Seven gripping plates have to hang from one straight member, and the gripper has two such rows: 400 a year.

Datum is the member's upper face, at mid-length. It hangs from M10 threads in the parts above it, in pairs 36 mm apart, at x = ±240 and ±560. The plates sit at 200 mm pitch on one side face. Each has M8 holes 17 mm down at ±70 mm, and 49 mm down at ±34 and ±70. The packs begin 73 mm down.

Each plate is pushed back with 337 N, 273 mm down. In the sliding row, cylinders push the other way with 1,180 N each at x = ±240, 55 mm above datum, and only the guides at ±560 resist tilting. The plates' lower edges, 475 mm down, should stay within about 3 mm of line. It rides on a robot arm.

Bending is slight here. Twist matters, because the plates hang far below the beam and magnify it.

The section is 40 x 60 mm. In the sliding row the middle twists by about 0.005 rad against the guides, which moves the plates' lower edges by some 2 mm. A bar only 20 mm thick would let them go by about 13 mm. The height of 60 takes both rows of screws and stays 13 mm above the packs. The heads of the M10 cap screws hang 10 mm below the beam, so 3 mm is left under them.

Aluminium 6061-T6 keeps each beam near 9 kg. At 1,390 mm it is slightly longer than the row of plates.

The M10 screws pass right through from below, so a whole row with its plates can be taken down. The plates' M8 threads are 16 mm deep, twice their diameter. Sawn flat bar needs no more than chamfered ends, holes and paint.

CAD program (build123d, mm):

```python
"""Jaw beam. The origin is at mid-length on its underside, Z up: the brief's datum, the upper face, lies at z = 60."""

from typing import NamedTuple
from build123d import *

EDGE_BREAK, ROUGH_BREAK = 0.4, 1  # chamfers on sawn and laser-cut edges, and on plasma-cut and cast ones
PITCH = {3: 0.5, 4: 0.7, 5: 0.8, 6: 1, 8: 1.25, 10: 1.5, 12: 1.75, 16: 2, 20: 2.5}
TAP_DRILL = {3: 2.5, 4: 3.3, 5: 4.2, 6: 5, 8: 6.8, 10: 8.5, 12: 10.2, 16: 14, 20: 17.5}
REAM_DRILL = {10: 9.9, 20: 19.5, 25: 24.5}
CLEARANCE = {3: 3.4, 4: 4.5, 5: 5.5, 6: 6.6, 8: 9, 10: 11, 12: 13.5, 16: 17.5, 20: 22}
FLIP = Rot(180, 0, 0)
ON_FLOOR = (Align.CENTER, Align.CENTER, Align.MIN)


def frame(origin, z, x=None):
    return Plane(origin, x_dir=x, z_dir=z).location


def grid_of(xs, ys, z=0):
    return [Pos(x, y, z) for x in xs for y in ys]


def both(size):
    return -size, size


class Cut(NamedTuple):
    """A machined round feature. Its place lies at the mouth, with Z out of the metal."""

    kind: str
    at: Location
    d: float
    depth: float
    through: bool = True
    sink: float = 0
    pitch: float = 0


def cleared(places, thread, depth, sunk=False):
    return [Cut("drill", at, CLEARANCE[thread], depth, True, round(2.24 * thread, 2) * sunk) for at in places]


def tapped(places, thread, depth, through=False, pitch=0):
    return [Cut("tap", at, thread, depth, through, 0, pitch or PITCH[thread]) for at in places]


def cut_solid(cut):
    r, depth = cut.d / 2, cut.depth
    mouth = max(cut.sink / 2, r)
    points = [(0, 0), (mouth, 0), *([(r, r - mouth)] if cut.sink else []), (r, -depth)]
    if cut.kind in ("tap", "ream") and not cut.through:
        step = depth if cut.kind == "tap" else drill_depth(cut) - 0.02
        points[-1], r = (r, -step), (TAP_DRILL if cut.kind == "tap" else REAM_DRILL)[cut.d] / 2
        points += [(r, -step), (r, -drill_depth(cut))]
        depth = drill_depth(cut) + 0.6 * r
    elif cut.kind == "drill" and not cut.through:
        points[-1], depth = (r, -drill_depth(cut)), drill_depth(cut) + 0.6 * r
    section = Face(Wire.make_polygon([(x, 0, z) for x, z in points + [(0, -depth)]]))
    return Solid.revolve(section, 360, Axis.Z).moved(cut.at)


def drill_depth(cut):
    """A blind hole is drilled deeper than it is tapped or reamed."""
    return cut.depth + (2 * cut.pitch if cut.kind == "tap" else 2 if cut.through else 0.6)


def machine(cuts):
    """Takes the holes and seats out of the piece that is being built."""
    add([cut_solid(cut) for cut in cuts], mode=Mode.SUBTRACT)


def chamfered(profile):
    """Corners (r, z) or (r, z, chamfer) as plain points."""
    points = []
    for before, corner, after in zip(profile[-1:] + profile, profile, profile[1:] + profile[:1]):
        here = Vector(*corner[:2])
        steps = [(Vector(*p[:2]) - here).normalized() * corner[2] for p in (before, after)] if len(corner) > 2 else [Vector()]
        points += [((here + step).X, (here + step).Y) for step in steps]
    return points


def half_section(profile):
    with BuildSketch(Plane.XZ) as sketch:
        Polygon(*chamfered(profile), align=None)
    return sketch.sketch


def turned(profile, cuts=()):
    with BuildPart() as piece:
        revolve(half_section(profile), Axis.Z)
        if cuts:
            machine(cuts)
    return piece.part


def sawn_bar(length, width, height):
    """Along X, with both ends chamfered all round."""
    with BuildPart() as bar:
        Box(length, width, height, align=ON_FLOOR)
        chamfer(bar.faces().filter_by(Plane.YZ).edges(), EDGE_BREAK)
    return bar.part


BRIDGE_X = 560
CLAMP_X = 240
JAW_BEAM_SIZE = (1390, 40, 60)
JAW_PITCH = 200
JAW_COUNT = 7
RIB_X = 52
JAW_XS = [JAW_PITCH * (k - (JAW_COUNT - 1) / 2) for k in range(JAW_COUNT)]
JAW_SCREWS = grid_of(both(RIB_X + 18), [-12]) + grid_of([x + dx for x in both(RIB_X) for dx in both(18)], [-44])
HANGER_SCREWS = grid_of(both(18), [0])
HANGER_XS = (*both(CLAMP_X), *both(BRIDGE_X))
JAW_SEATS = [frame((x, -JAW_BEAM_SIZE[1] / 2, JAW_BEAM_SIZE[2] - 5), (0, -1, 0), (1, 0, 0)) for x in JAW_XS]
JAW_BEAM_CUTS = [*cleared([Pos(x, 0) * at * FLIP for x in HANGER_XS for at in HANGER_SCREWS], 10, JAW_BEAM_SIZE[2]),
                 *tapped([place * at for place in JAW_SEATS for at in JAW_SCREWS], 8, 16)]
casting = sawn_bar(*JAW_BEAM_SIZE)
cuts = JAW_BEAM_CUTS
rims = ()

with BuildPart() as piece:
    add(casting)
    if rims:
        add([at * turned([(r - ROUGH_BREAK, 0), (r + ROUGH_BREAK, -2 * ROUGH_BREAK), (r + ROUGH_BREAK, 0)]) for at, [(*_, r)], _ in rims],
            mode=Mode.SUBTRACT)
    machine(cuts)

result = piece.part
```
